On the 35 mm shaft of a hose reel, a bearing's inner ring, 47.8 mm across, must be held 20.6 mm from the flat face of a sprocket that is welded to the shaft. An M8 screw and washer at the shaft's end clamp the stack with about 15 kN, and this bearing locates the 175 kg reel sideways, outdoors and in transport. The part has to slide on by hand over the shaft's end before the bearing; 40 are needed a year.

A sleeve does this, turned from 304 hollow bar so that it doesn't rust itself. The shaft is mild steel, and its rust could still grip the sleeve, so the shaft is greased before the sleeve goes on. The length is the 20.6 mm gap, and both faces are turned true so that the clamping load spreads evenly round the ring. The outside is 47 mm, just inside the bearing ring's 47.8, so it backs nearly the whole ring and can't touch the housing. The bore is 35.2, loose enough to slide on by hand. With 0.5 mm chamfers the end face at the bearing keeps 633 mm2, so 15 kN of clamping presses it with 24 MPa, which neither the sleeve nor the ring notices.

The other end has to clear the sprocket's weld: with a plain bore, a 3 mm fillet round the shaft would hold the sleeve 2.4 mm off the face, and the bearing's ring with it. So the bore is opened to 43 mm for a depth of 4 mm at the sprocket's end, which clears the fillet by about 1 mm each way, and the sleeve goes on with this end first. The sprocket's designer is asked to keep the fillet on this side to 3 mm. With its 0.5 mm chamfers this end face keeps about 141 mm2 and bears about 106 MPa, which 304 still carries, as it yields at about 200 MPa.

CAD program (FreeCAD, mm):

```python
"""Reel spacer. With the shaft's end washer it clamps the ring of the bearing that locates the reel."""

import FreeCAD as App
import Part
from FreeCAD import Vector

THICK = 7.94
TUBE = 50
HALF = TUBE / 2
LONG_BEAM_X = -1068
REEL_SHAFT = 35
REEL_CHAIN_X = -125
REEL_LEGS_X = (LONG_BEAM_X - TUBE, -TUBE - HALF)

PILLOW_RING = (-17.5, 25.4)
WELD_ROOM = (43, 4)  # bore and depth at the sprocket's end, over a 3 mm fillet round the shaft

long = REEL_LEGS_X[1] - PILLOW_RING[1] - REEL_CHAIN_X - THICK / 2
edge = 0.5

spacer = Part.makeCylinder(47 / 2, long)
spacer = spacer.cut(Part.makeCylinder((REEL_SHAFT + 0.2) / 2, long))
spacer = spacer.cut(Part.makeCylinder(WELD_ROOM[0] / 2, WELD_ROOM[1]))

# every outer corner chamfered for a lead-in; the inner corner of the weld room stays sharp
corners = [
    e for e in spacer.Edges
    if isinstance(e.Curve, Part.Circle)
    and not (abs(e.Curve.Radius - WELD_ROOM[0] / 2) < 0.01 and abs(e.Curve.Center.z - WELD_ROOM[1]) < 0.01)
]
spacer = spacer.makeChamfer(edge, corners)

result = spacer
Part.show(result)
```
